At the far end of a spacecraft's boom sits a magnetometer, and when the craft tilts, sunlight up to 11 times as strong as at Earth reaches it from the direction of the craft. We need one part that keeps the sensor in shadow for tilts of up to 35°. It mounts on the boom, a tube 32 mm across. The sensor is a block 50 x 46 mm in section and 80 mm long, which starts at the tube's end and continues along its axis. Nothing magnetic is allowed near it, and every gram counts out there. When the boom is folded, the container's cover passes 118 mm from its axis and must clear the part by 45 mm, which leaves room up to 73 mm.

Light comes from one end only, so a cup open toward the far end is enough. Its flat base grips the tube 55 mm before the sensor, and a cone widens from 34 to 58 mm radius over 110 mm. The lip therefore passes the sensor's near end by 55 mm and leaves its last 25 mm bare.

That bare end is still in shadow. Its corners are 34 mm off the axis, so light over the lip would have to slant (58 - 34) / 25, or 44°, to reach them. Inside, the corners keep about 12 mm from the cone.

I spin it from 0.8 mm aluminium 5052, which is non-magnetic and makes a seamless cone of about 75 g; for one piece a simple mandrel does. The sheet is bought soft, as 5052-O, and annealed again if it stiffens between passes, because H32 is likely to crack on so deep a cone. The 32.2 mm bore is bonded to the tube, a 5 mm radius eases the corner at the base, and the surface is anodised.

The part in build123d (millimetres):

```python
"""Sensor shade."""

import math
from build123d import *

TUBE_D = 32
CONE_R0, CONE_R1, CONE_H, CONE_T, CONE_CORNER = 34, 58, 110, 0.8, 5
UP = (0, 0, 1)


def sin(degrees):
    return math.sin(math.radians(degrees))


def cos(degrees):
    return math.cos(math.radians(degrees))


def rounded(points, radii):
    """Lines through the points, with an arc of the given radius at each corner."""
    points = [Vector(p) for p in points]
    edges, last = [], points[0]
    for a, b, c, r in zip(points, points[1:], points[2:], radii):
        u, v = (a - b).normalized(), (c - b).normalized()
        half = u.get_angle(v) / 2
        back = r * cos(half) / sin(half)
        edges += [Edge.make_line(last, b + u * back),
                  Edge.make_three_point_arc(b + u * back, b + (u + v).normalized() * (r / sin(half) - r), b + v * back)]
        last = b + v * back
    return edges + [Edge.make_line(last, points[-1])]


def shifted(points, by):
    """The polyline moved to its left."""
    points = [Vector(p) for p in points]
    normals = [Vector(UP).cross(b - a).normalized() for a, b in zip(points, points[1:])]
    return [p + (m + n) * (by / (1 + m.dot(n))) for p, m, n in zip(points, normals[:1] + normals, normals + normals[-1:])]


def strip(points, t, r):
    """Section of bent sheet: one face runs through the points, the metal lies to their left, r is the inside radius, or a list of them."""
    right, left, radii = [Vector(p) for p in points], shifted(points, t), r if isinstance(r, list) else [r] * len(points)
    inward = [(b - a).cross(c - b).Z > 0 for a, b, c in zip(right, right[1:], right[2:])]
    edges = rounded(right, [v + t * i for v, i in zip(radii, inward)]) + rounded(left, [v + t * (not i) for v, i in zip(radii, inward)])
    return Face(Wire(edges + [Edge.make_line(right[0], left[0]), Edge.make_line(right[-1], left[-1])]))


with BuildPart() as part:
    revolve(Plane.XZ * strip([(CONE_R1, CONE_H), (CONE_R0, CONE_T), (TUBE_D / 2 + 0.1, CONE_T)], CONE_T, CONE_CORNER), Axis.Z)

result = part.part
```
